Setters adjust a lathe chuck by turning a nut deep in its bore, from the front, by hand. They need a tool for it, supplied with each chuck (400 a year).

- The nut's front end is a ring between radii 26 and 33 mm, with four slots at 90 degrees, 8 mm wide and 5 mm deep.
- That end lies 50 to 66 mm behind the chuck's face.
- The way in is a 56.5 mm bore. It is open only when the soft jaws, and then the front cover with its 52 mm bore, have been taken off.
- The master jaws stay in and stand 3 mm ahead of the face, and hands must clear them.
- Turning effort: up to 100 N from each hand on a 180 mm bar, 16 mm in diameter, which is pressed in across the tool.
- Oily hands, and a life in the tool cabinet.

The bore and the slots leave a narrow ring to work in: the tool must be under 56.5 mm across, yet reach past radius 26 mm. A tube of 56 mm outside and 48 mm inside does both. It overlaps the nut by 2 mm in radius.

Four lugs, 7.6 mm wide and 4.5 mm high, are milled on its end. Two hands give 100 N x 0.18 m = 18 N m, or about 170 N on each lug. Over 2 x 4.5 mm that is 19 MPa. The lugs are small and may be knocked about, so the tube is 42CrMo4 tempered to 30 HRC before it is turned. It is blackened against rust.

The tube is 120 mm long behind the lugs, with reamed holes for the bar 18 mm from the far end. With the nut at its deepest, the bar still stands 28 mm ahead of the chuck's face, clear of the master jaws. The soft jaws would stand 39 mm ahead and stop the bar, so they must be off.

The part in FreeCAD (millimetres):

```python
"""Wrench, its handle end at z = 0 and its lugs toward +z, which points into the chuck."""

import FreeCAD as App
import Part
from FreeCAD import Vector

BACK_EDGE = 1
TUBE_D, TUBE_BORE, TUBE_L, LUG_W, LUG_H = 56, 48, 120, 7.6, 4.5
HANDLE_D = 16
HANDLE_Z = 18

wrench = Part.makeCylinder(TUBE_D / 2, TUBE_L + LUG_H)
back_edges = [e for e in wrench.Edges if e.CenterOfMass.z < 0.01]
wrench = wrench.makeChamfer(BACK_EDGE, back_edges)

cuts = [Part.makeCylinder(TUBE_BORE / 2, TUBE_L + LUG_H)]
for x in (-TUBE_D - LUG_W / 2, LUG_W / 2):
    for y in (-TUBE_D - LUG_W / 2, LUG_W / 2):
        cuts.append(Part.makeBox(TUBE_D, TUBE_D, LUG_H, Vector(x, y, TUBE_L)))
cuts.append(
    Part.makeCylinder(HANDLE_D / 2, 2 * TUBE_D, Vector(-TUBE_D, 0, HANDLE_Z), Vector(1, 0, 0))
)
for tool in cuts:
    wrench = wrench.cut(tool)

result = wrench
Part.show(result)
```
